- Turns a knife tool about its upright axis, and lets an operator change the tool from above.
- Heights are from the lower bearing's outer face.
- Two bearings with 40 mm bores stand at 0 to 7 and 59 to 66. They must be preloaded against each other through their inner rings.
- A toothed pulley, bore 40 mm with a groove for a 4 mm key, stands at 66 to 81.
- A slotted nut, M40 x 1.5 and 9 mm high, and above it the tool's locking ring with the same thread, from 92 up.
- The tool's barrel is 31.96 mm in diameter and drops in from the top, until its 37 mm flange rests on this part's upper end at height 100, where the locking ring holds it down. A 3 mm pin sticks out of the barrel at height 97 and sets its angle.
- A proximity sensor at height 33 needs one mark a turn.
- Peak torque 2.7 N m; 600 rpm. 150 a year.

Between a 40 mm bearing and a 32 mm tool only 4 mm of wall is left, so I choose C45 steel and turn it from hollow bar. Bore and bearing surfaces are cut in one chucking, because any error between them would swing the blade off its line.

A 44 mm collar, 4 mm thick, sits under the lower bearing. The nut at 81 presses down through the pulley on the upper inner ring, so one nut preloads both bearings and holds the pulley. The M40 thread runs on from 81 to the top at 100 and serves the locking ring too.

The keyway is 10 mm long and 2.5 mm deep, which leaves 1.5 mm of wall behind the key; the torque is small. A notch 3.05 mm wide, open at the top, receives the tool's pin as it drops in, and so sets the blade's angle. A 6.6 mm hole at height 33 is the sensor's mark.

The model, in OpenSCAD:

```openscad
// Sleeve.

$fn = 96;

LEAD_IN = 0.5;
INDEX_Z = 33;
SLEEVE_BORE = 32;
SLEEVE_TOP = 100;
DRIVE_PIN_Z = 97;

// Turned profile with its square outer corners chamfered.
SLEEVE = [
    [SLEEVE_BORE / 2, -4 + LEAD_IN],
    [SLEEVE_BORE / 2 + LEAD_IN, -4],
    [22 - LEAD_IN, -4],
    [22, -4 + LEAD_IN],
    [22, -LEAD_IN],
    [22 - LEAD_IN, 0],
    [20, 0],
    [20, SLEEVE_TOP - LEAD_IN],
    [20 - LEAD_IN, SLEEVE_TOP],
    [SLEEVE_BORE / 2 + LEAD_IN, SLEEVE_TOP],
    [SLEEVE_BORE / 2, SLEEVE_TOP - LEAD_IN]
];

// Width, distance between end centres, middle of the floor.
SLEEVE_KEYWAY = [4, 6, [0, 17.5, 74]];  // DIN 6885 key 4 x 4 x 10
SLEEVE_NOTCH = [3.05, 8, [0, 15.5, DRIVE_PIN_Z + 3.5]];  // the tool's drive pin

// A slot along Z, cut from its floor outwards along +Y.
module shaft_slot(width, play, floor_point) {
    translate(floor_point)
        rotate([-90, 0, 0])
            linear_extrude(10)
                hull()
                    for (y = [-play / 2, play / 2])
                        translate([0, y])
                            circle(d = width);
}

difference() {
    rotate_extrude()
        polygon(SLEEVE);

    shaft_slot(SLEEVE_NOTCH[0], SLEEVE_NOTCH[1], SLEEVE_NOTCH[2]);
    shaft_slot(SLEEVE_KEYWAY[0], SLEEVE_KEYWAY[1], SLEEVE_KEYWAY[2]);

    // index mark
    translate([0, 0, INDEX_Z])
        rotate([90, 0, 0])
            cylinder(d = 6.6, h = 25);
}
```
